Underside of a wafer pod, between its body and the load port or conveyor. Datum: wafers' axis at the conveyor surface; x sideways, y rearward.
- Body: boss faces at height 9.5, with M4 holes at (±130, 74), (±138, −24), (±138, −122), (±26, 12), (±26, −112), and 22 mm to both sides of each coupling block.
- Body's door frame, in front: reaches down to height 0 back to y = −157, over the full width, and to about 8 back to −134, between x = ±175.
- Coupling blocks, 54 x 22 where they pass through and pointing at the axis, 13 inward of (±115, −80) and (0, 120); their 7 mm dowels pass through to the body.
- Port hook: enters openings 36 x 18 at (0, 12) and (0, −112), pulls 100 N down.
- Conveyor: flat running edges, 390 over all.
- Port sensors touch at height 0: (0, 50), (±68, −35), (±60, 92), (±24, −80).
- Purge sleeves, 18 across: (±115, 97), (±75, −112).
- Glass tag, 3.85 x 23, at the rear; changeable from below.
- Information plugs, fitted to order: (±45, 132), (±72, 132). Heads 16 across seat at height 3; two prongs, together about 9.5 x 8.6 and 11.6 over their barbs, snap in over the top at 9.5.
- Washed, dried at 70 °C; conductive. 20,000 a year.

Most neighbours come through this piece, so it is a flat moulding with all holes along the pull: injection moulded conductive polycarbonate.

A 3 mm skin lies on the body's bosses, and 2 mm ribs hang 6.5 mm below it. Draft thickens the ribs to 2 + 2 x 6.5 x tan 2° = 2.45 mm at the skin, 82% of its thickness, so sink marks will show on top; there they are hidden, and clear of the body's bosses. The underside stays open for washing. Along both edges the skin drops to the bottom instead, which gives flat strips for the conveyor; the troughs above them have drains. The sensing pads are cups with 3 mm floors at height 0, also drained.

The hook's openings have collars about 2.4 mm thick. A screw 26 mm to each side takes 50 N, or 50/8.8 = 5.7 MPa in an M4 thread, so the load doesn't cross the open skin.

Dowel holes are 8 mm, a loose fit: the coupling blocks must take their place in plan from the body, not from here. The tag rests between end stops under the skin, held by a moulded clip. Eight slots and six round holes let wash water through.

The model, in build123d:

```python
"""Bottom plate."""

from math import atan2, degrees, hypot
from build123d import *

FACE = 166
SHEET = 3
RIM = 3.5
SHOULDER_AT = 27.5
DRAFT = 1
REAR_Y = 167
FRAME_W = 390
FRAME_H = 331
FRAME_AT = 9
FRAME_BACK = SHOULDER_AT + RIM - FACE
PLATE_TOP, PLATE_SKIN = 9.5, 6.5
PINS = [(115, -80), (-115, -80), (0, 120)]  # SEMI E57 coupling pins
VEE_HALF = 24
VEE_IN = 13
VEE_EAR = 22
SEAT_Z = 3.5
DOWEL_D = 7
INLETS, OUTLETS = [(115, 97), (-115, 97)], [(75, -112), (-75, -112)]
SPRUE_POST = (0, -10)
INFO_PADS = [(x, 132) for x in (-72, -45, 45, 72)]
PLUG_Z = 3
SENSOR_PADS = [(0, 50)] + [(side * x, y) for side in (1, -1) for x, y in ((68, -35), (60, 92), (24, -80))]
HOLD_DOWNS, HOLD_DOWN, HOLD_X = (12, -112), (36, 18), 26  # windows for the port's hooks, and a screw on each side of them
RIBS_X, RIBS_Y, WING_RIBS = (-159, -45, 45, 159), (SPRUE_POST[1], 65), (-108, -44, 24)
RAIL_SCREWS = [(side * x, y) for side in (1, -1) for x, y in ((130, 74), (138, -24), (138, -122))]  # carry the rails and the inlets
SKIN_SCREWS = RAIL_SCREWS + [(x, y) for x in (-HOLD_X, HOLD_X) for y in HOLD_DOWNS]
WASH_X, WASH_PITCH, WASH_HOLES = 170, 34, [(x, y) for x in (-150, 150) for y in (-68, 13, 50)]
TAG_Y = 144.9
TAG_L = 23
CLIP_Z = 3
CLEAR_D = 4.5
VEES = [Rot(0, 0, degrees(atan2(y, x))) * Pos(hypot(x, y) - VEE_IN, 0) for x, y in PINS]
VEE_SCREWS = [tuple((vee * Pos(0, y)).position)[:2] for vee in VEES for y in (-VEE_EAR, VEE_EAR)]
RAIL_X = FRAME_W / 2 - 13  # the conveyor rails run outside this


def plate_outline(inset):
    edge, front = FRAME_W / 2, FRAME_AT + 0.5 - FACE
    half = [(RAIL_X - 3, FRAME_BACK + 2), (RAIL_X - 3, front), (edge, front), (edge, 94), (150, 108), (132, 108), (108, 150)]
    with BuildSketch() as outline:
        Polygon(*half, *[(-x, y) for x, y in reversed(half)], align=None)
        fillet(outline.vertices().filter_by_position(Axis.Y, 0, REAR_Y), 10)
        fillet(outline.vertices().filter_by_position(Axis.Y, -FACE, 0), 4)
        offset(amount=-inset)
    return outline.sketch


def tag_window():
    """Frees the tag's clip from the skin."""
    with BuildPart() as window:
        with BuildSketch(Plane.XY.offset(CLIP_Z)), Locations((TAG_L / 2 + 0.3, TAG_Y - 0.2)):
            Rectangle(21, 5, align=Align.MAX)
        extrude(amount=PLATE_TOP - CLIP_Z, taper=-3)
    return window.part


skin, top = Plane.XY.offset(PLATE_SKIN), Plane.XY.offset(PLATE_TOP)
with BuildPart() as plate:
    add(plate_outline(0))
    extrude(amount=PLATE_TOP, taper=2)
    with BuildSketch():  # cells between the ribs
        add(plate_outline(SHEET))
        with Locations((0, FRAME_BACK + 2 + SHEET)):
            Rectangle(2 * (RAIL_X - SHEET), FRAME_H, align=(Align.CENTER, Align.MIN), mode=Mode.INTERSECT)
        with Locations([(0, y) for y in RIBS_Y]):
            Rectangle(FRAME_W, 2, mode=Mode.SUBTRACT)
        with Locations([(x, RIBS_Y[1]) for x in RIBS_X]):
            Rectangle(2, FRAME_H, align=(Align.CENTER, Align.MAX), mode=Mode.SUBTRACT)
        with Locations([(x, y) for x in (RIBS_X[0], RIBS_X[-1]) for y in WING_RIBS]):
            Rectangle(44, 2, mode=Mode.SUBTRACT)
        with Locations([(0, y) for y in HOLD_DOWNS]):  # collars of the hold-downs
            RectangleRounded(HOLD_DOWN[0] + 4.4, HOLD_DOWN[1] + 4.4, 5, mode=Mode.SUBTRACT)
    extrude(amount=PLATE_SKIN, taper=2, mode=Mode.SUBTRACT)
    with BuildSketch(top) as troughs:  # over the conveyor rails
        Polygon((RAIL_X, -153), (RAIL_X + 10, -153), (RAIL_X + 10, 91), (RAIL_X, 95), align=None)
        fillet(troughs.vertices(), 1.5)
        mirror(about=Plane.YZ)
    extrude(amount=SHEET - PLATE_TOP, taper=2, mode=Mode.SUBTRACT)
    # Bosses under the skin: screw seats, plug collars, sensing pads and sprue
    bosses = ((SKIN_SCREWS, 5.5, SEAT_Z), (INFO_PADS, 9, PLUG_Z), (SENSOR_PADS, 8, 0), ([SPRUE_POST], 2.8, 0))
    for places, radius, level in bosses:
        with BuildSketch(skin), Locations(places):
            Circle(radius)
        extrude(amount=level - PLATE_SKIN, taper=2)
    with BuildSketch(skin), Locations((0, TAG_Y - 1)), GridLocations(TAG_L + 2.6, 0, 2, 1):  # the tag's end stops
        Rectangle(2, 7)
    extrude(amount=1.2 - PLATE_SKIN, taper=DRAFT)
    add(tag_window(), mode=Mode.SUBTRACT)
    with BuildSketch(Plane.YZ.offset(-8)), Locations((TAG_Y - 2.3, CLIP_Z)):  # its clip, whose lip presses it up and back
        Polygon((-1.6, -1.8), (0, -1.8), (0, 2.8), (-1.6, 2.8), align=None)
    extrude(amount=TAG_L / 2 + 9)
    with BuildSketch(Plane.YZ.offset(-8)), Locations((TAG_Y - 2.3, CLIP_Z)):
        Polygon((0, -1.8), (1.35, 0), (0, 1.35), align=None)
    extrude(amount=5)
    with BuildSketch(top), Locations([(0, y) for y in HOLD_DOWNS]):  # ramps for the port's hooks
        RectangleRounded(HOLD_DOWN[0] + 3, HOLD_DOWN[1] + 3, 4.5)
    extrude(amount=-1.5, taper=50, mode=Mode.SUBTRACT)
    with BuildSketch(top), Locations(SENSOR_PADS):
        Circle(5.5)
    extrude(amount=SHEET - PLATE_TOP, taper=2, mode=Mode.SUBTRACT)
    with BuildSketch(top):
        with Locations((0, RIBS_Y[0])), GridLocations(2 * WASH_X, WASH_PITCH, 2, 4):  # wash openings
            SlotOverall(24, 14, rotation=90)
        with Locations(WASH_HOLES):
            Circle(4.5)
        with Locations([(0, y) for y in HOLD_DOWNS]):
            RectangleRounded(*HOLD_DOWN, 3)
        with Locations(VEES):
            Rectangle(2 * (VEE_HALF + SHEET) + 1, 23.6)
        with Locations(INLETS + OUTLETS):
            Circle(9.5)
        with Locations([(x, y + 3) for x, y in SENSOR_PADS]):  # drains of the pads and troughs
            Circle(1.5)
        with Locations((0, -30)), GridLocations(2 * RAIL_X + 8, 116, 2, 3):
            Circle(2)
        with Locations(SKIN_SCREWS):
            Circle(CLEAR_D / 2 + 0.25)
        with Locations(VEE_SCREWS):
            Circle(DOWEL_D / 2 + 0.5)
        with Locations(INFO_PADS):
            Rectangle(10.2, 10.2)
    extrude(amount=-PLATE_TOP, taper=DRAFT, mode=Mode.SUBTRACT)

result = plate.part
```
